- Purpose: keep dust and splashes out of a robot arm's link, between its cast tub and a plastic cover that is taken off for service.
- Datum: centre of the tub's round end; x runs along the arm.
- Tub rim: radius 91 mm round the datum, then straight sides 66 mm from the x axis to an end at x = 134. Corners have radius 14, the blends 70. From x = 28.5 to that end the rim is 5.5 mm wide, with bosses of radius 6 at the screws; behind x = 28.5 it is a flat land, from radius 57 out to the edge.
- Cover: its edge lies 0.8 mm inside the tub's; its own rim is 2.5 mm wide.
- Eight screws with 5 mm shoulders: (52, ±66), (-17, ±82), (-75, ±37), (126, ±50). They stop the cover 1 mm above the tub.
- At x = -90, y = 0 a moulding stub stands under the cover's edge and must not be pressed. The cover's rim is 3.1 mm wide there.
- 600 a year.

The screws' shoulders set a gap of 1 mm, so the gasket must be soft and thicker than that. Closed-cell foam 1.5 mm thick is squeezed by a third, which takes up the unevenness of both rims.

It follows the cover's edge outside and the tub's wall inside, and keeps the same width on the land of the round end. That makes a band 4.7 mm wide, which carries the cover's 2.5 mm rim with some to spare. The band widens round the screws, where 5 mm holes fit the shoulders, which keep it in place.

A notch 6 mm wide and 1.6 deep leaves the moulding stub free. Behind it 3.1 mm of foam remains, and the widened rim presses on 1.5 mm of that, so the seal is not broken.

The shape is flat, so a steel-rule die cuts it in one stroke. At 600 a year such a die costs little per piece.

The model, in CadQuery:

```python
"""Inner upper arm gasket."""

import math
import cadquery as cq

CORE_RADIUS = 3
HEAD, NECK, BLEND, LENGTH, CORNER = 91, 66, 70, 134, 14
SCREW, ANGLES, SPOTS = 4, (52, 102, 154), [(126, 50)]
WALL = 5.5
COVER_INSET = 0.8
NOTCH_WIDE, NOTCH_DEEP, NOTCH_CORNER = 6, 1.6, 1
GASKET = 1.5
SHOULDER = 5


def polar(radius, angle):
    return radius * math.cos(math.radians(angle)), radius * math.sin(math.radians(angle))


def both_sides(spots):
    """The spots and their mirror images across the x axis."""
    return [(x, side * y) for x, y in spots for side in (1, -1)]


def keyhole(inset):
    """The plan of a tub and its cover."""
    r, root, end = HEAD - inset, NECK - inset, LENGTH - inset
    corner = max(CORNER - inset, 3)
    # the blend's centre, and where the blend meets the head
    reach = HEAD + BLEND
    blend_x, blend_y = math.sqrt(reach ** 2 - (NECK + BLEND) ** 2), NECK + BLEND
    x, y = blend_x * r / reach, blend_y * r / reach
    return (
        cq.Workplane("XY")
        .moveTo(x, -y)
        .threePointArc((-r, 0), (x, y))
        .tangentArcPoint((blend_x, root), relative=False)
        .lineTo(end - corner, root)
        .tangentArcPoint((end, root - corner), relative=False)
        .lineTo(end, corner - root)
        .tangentArcPoint((end - corner, -root), relative=False)
        .lineTo(blend_x, -root)
        .tangentArcPoint((x, -y), relative=False)
        .close()
    )


screw_circle = HEAD - SCREW - 3
cover_screws = both_sides([polar(screw_circle, angle) for angle in ANGLES] + SPOTS)

# The inside of a tub, round the bosses of the cover's screws
bosses = cq.Workplane("XY").pushPoints(cover_screws).circle(SCREW + 2).extrude(GASKET)
inside = (
    keyhole(WALL)
    .extrude(GASKET)
    .cut(bosses)
    .faces(">Z")
    .wires()
    .toPending()
    .offset2D(-CORE_RADIUS)
    .offset2D(CORE_RADIUS)
    .extrude(-GASKET, combine=False)
)

# It is notched under the cover's gate, so that the vestige stands free
gate_x = COVER_INSET - HEAD
notch = (
    cq.Workplane("XY")
    .box(2 * NOTCH_DEEP, NOTCH_WIDE, GASKET, centered=(True, True, False))
    .edges("|Z")
    .fillet(NOTCH_CORNER)
    .translate((gate_x, 0, 0))
)

holes = cq.Workplane("XY").pushPoints(cover_screws).circle(SHOULDER / 2).extrude(GASKET)

result = keyhole(COVER_INSET).extrude(GASKET).cut(inside).cut(holes).cut(notch)
```
